Close a trombone's water key with a spring. Heights and distances are from the pivot axis; "up" is toward the slide's tube and "back" toward the finger end.

The pivot is a 4 mm tube with 6.4 mm of free length for the spring, between a fixed cheek and the lever's hub. The lever is a 4 mm round rod running back, its centre 4 mm up; it crosses the hub 2.25 mm beyond the end of the free length. The fixed saddle has a floor 7.2 mm up, ending 5 mm back.

The pad sits 16 mm from the axis and needs at least 5 N when closed. The key opens 12 degrees, and the finger, 26 mm back, should then feel no more than 8 N. Breath water drips on it. 1,000 a year.

A torsion spring fits round the pivot tube and needs no other mounting. It is coiled from 1.2 mm stainless spring wire because of the water.

The coil has a 5.6 mm mean diameter, so it clears the 4 mm tube by 0.2 mm all round. About 3.5 turns at 1.3 mm pitch take 5.8 of the 6.4 mm. One straight leg, 10 mm long, bears under the back edge of the saddle's floor. The other arm reaches back and its end turns sideways over the lever, pushing it down.

With the arms' flex included, the rate is about 283 N mm per radian. Fitted with 19 degrees of preload it gives 94 N mm, or 5.9 N at the pad. Opened 12 degrees further it gives 153 N mm, 5.9 N at the finger. The wire then sees 153 / 0.17 = 900 MPa, somewhat more inside the coil, which calls for hard-drawn wire.

The part in CadQuery (millimetres):

```python
"""Key spring, drawn as it sits on the closed key. Coil it with 19 degrees less turn, 3.50 turns instead of 3.55, or it has no preload.

The z axis is the pivot's. The leg lies along -y here; in place it points back and 32 degrees up.
FLOOR_EDGE and HOOK_AT are given as in place: -x is back, y is up.
"""

from math import asin, atan2, cos, degrees, radians, sin, sqrt
import cadquery as cq

LEVER_UP = 4
LEVER_D = 4
SADDLE_BACK = 5
SLOT_FLOOR = 7.2
WIRE_D = 1.2
COIL_D = 5.6
COIL_PITCH = 1.3
SPRING_ARM, SPRING_LEG, SPRING_HOOK, SPRING_R = 9, 10, 2.5, 2.4
FLOOR_EDGE, HOOK_AT = cq.Vector(-SADDLE_BACK, SLOT_FLOOR), cq.Vector(-SPRING_ARM, LEVER_UP + (LEVER_D + WIRE_D) / 2)
LEG_ANGLE = degrees(atan2(FLOOR_EDGE.y, FLOOR_EDGE.x) + asin((COIL_D + WIRE_D) / 2 / FLOOR_EDGE.Length))
ARM_ANGLE = degrees(atan2(HOOK_AT.y, HOOK_AT.x) - asin(COIL_D / 2 / HOOK_AT.Length))
COIL_TURNS, SPRING_REACH = 3.5 + (LEG_ANGLE - ARM_ANGLE) / 360, sqrt(HOOK_AT.Length**2 - COIL_D**2 / 4)


def spring_wire():
    """Centre line of the torsion spring, from the leg under the saddle's floor to the hook over the lever."""
    coil = cq.Wire.makeHelix(COIL_PITCH, COIL_TURNS * COIL_PITCH, COIL_D / 2).Edges()[0]
    quarters = round(4 * COIL_TURNS)
    cuts = [coil.paramAt(k / quarters) for k in range(quarters + 1)]
    turns = [coil.trim(a, b) for a, b in zip(cuts, cuts[1:])]

    start, end = turns[0].startPoint(), turns[-1].endPoint()
    leg = cq.Edge.makeLine(start - cq.Vector(0, SPRING_LEG, 0), start)

    angle = radians(360 * COIL_TURNS)
    along, up = cq.Vector(-sin(angle), cos(angle), 0), cq.Vector(0, 0, 1)
    arm = end + along * SPRING_REACH
    bend_start, bend_end = arm - along * SPRING_R, arm + up * SPRING_R
    hook = [
        cq.Edge.makeLine(end, bend_start),
        cq.Edge.makeTangentArc(bend_start, along, bend_end),
        cq.Edge.makeLine(bend_end, bend_end + up * SPRING_HOOK),
    ]
    return cq.Workplane(obj=cq.Wire.assembleEdges([leg, *turns, *hook]))


wire = spring_wire()
result = (
    cq.Workplane("ZX", origin=(COIL_D / 2, -SPRING_LEG, 0))
    .circle(WIRE_D / 2)
    .sweep(wire, isFrenet=True, transition="transformed")
)
```
